Fifteen cells, 21.2 mm in diameter and 70.2 long, lie across a battery case in five rows of three and need a frame near each end, so 200 frames a year. The welded copper strips fix the cells at 22.2 mm pitch, with rows 19.25 apart and every other row shifted by half a pitch; the case is 100.6 mm high, 89.2 long and 72.2 wide inside, with the cells in the middle of its width, and an electronics carrier is glued against the front of the block in hollows of 23.4 mm diameter about the front cells. In a hard landing of about 9 g each frame carries 45 N, and it must insulate the cans from one another.

Neighbouring cans are only 1 mm apart, so the frame has to be thin between them and must not conduct. Sintered PA12 does both. Bores of 21.4 mm leave 0.1 mm all round for glue and 0.8 mm of nylon between cells.

Outside, each cell has a ring of 23.2 mm diameter, which fits the carrier's hollows. The stack is then 4 x 19.25 + 23.2 = 100.2 mm high: it stands on the case's floor with 0.4 mm free above. The two frames, 59 mm apart from middle to middle, keep the cells parallel but not yet square: the play of 0.2 mm in 5.5 mm lets all of them lean together by 2 degrees, which shifts one frame by 59 x 0.2 / 5.5 = 2.1 mm against the other, too much for the case. So both go on before the glue sets, and the block sets in a straight right-angled trough, with both frames' bottom rings on one wall and their front rings against the other; the cells can then lean by only 0.2 degrees. A thickness of 5.5 mm gives each cell 366 mm² of glue in each frame, and leaves the ends clear for welding.

Four 4.4 mm feet stand 3.85 mm beyond the outer face and meet the case's side, so the block can't shift along the cells. The pattern is symmetrical about the middle row, so one part turned over serves both ends.

CAD program (CadQuery, mm):

```python
"""Cell holder. x runs back along the case, whose front wall ends at x = 37.4 inside; y runs up, with the case's floor at y = 97.2; z runs outward along the cells from the frame's inner face."""

import cadquery as cq

CELL_D = 21.2
CELL_PITCH = 22.2
ROW_PITCH = 19.25
PACK_HALF = 37.5
PACK_WALL = 1.4
PACK_Z = (95.8, 199.2)
HOLDER_D = CELL_D + 2
FIRST_CELL = (59.2, PACK_Z[0] + PACK_WALL + HOLDER_D / 2)  # the holders stand on the case's floor
CELLS = [[(FIRST_CELL[0] + (k + row % 2 / 2) * CELL_PITCH, FIRST_CELL[1] + row * ROW_PITCH) for k in range(3)] for row in range(5)]
HOLDER_T = 5.5
HOLDER_X = 29.5

centres = [centre for row in CELLS for centre in row]
outline = [row[0] for row in reversed(CELLS)] + [row[-1] for row in CELLS]
profile = (
    cq.Sketch()
    .polygon(outline + outline[:1])
    .push(centres)
    .circle(HOLDER_D / 2)
    .clean()
    .reset()
    .push(centres)
    .circle((CELL_D + 0.2) / 2, mode="s")
    .reset()
)
holder = cq.Workplane("XY").placeSketch(profile).extrude(HOLDER_T)

feet = [(y + CELL_PITCH / 2, z + outward * 7.2) for row, outward in ((CELLS[0], -1), (CELLS[-1], 1)) for y, z in row[::2]]
holder = holder.union(
    cq.Workplane("XY")
    .pushPoints(feet)
    .circle(4.4 / 2)
    .extrude(PACK_HALF - PACK_WALL - HOLDER_X + HOLDER_T / 2)  # on the case's side and on the lid
)

result = holder
```
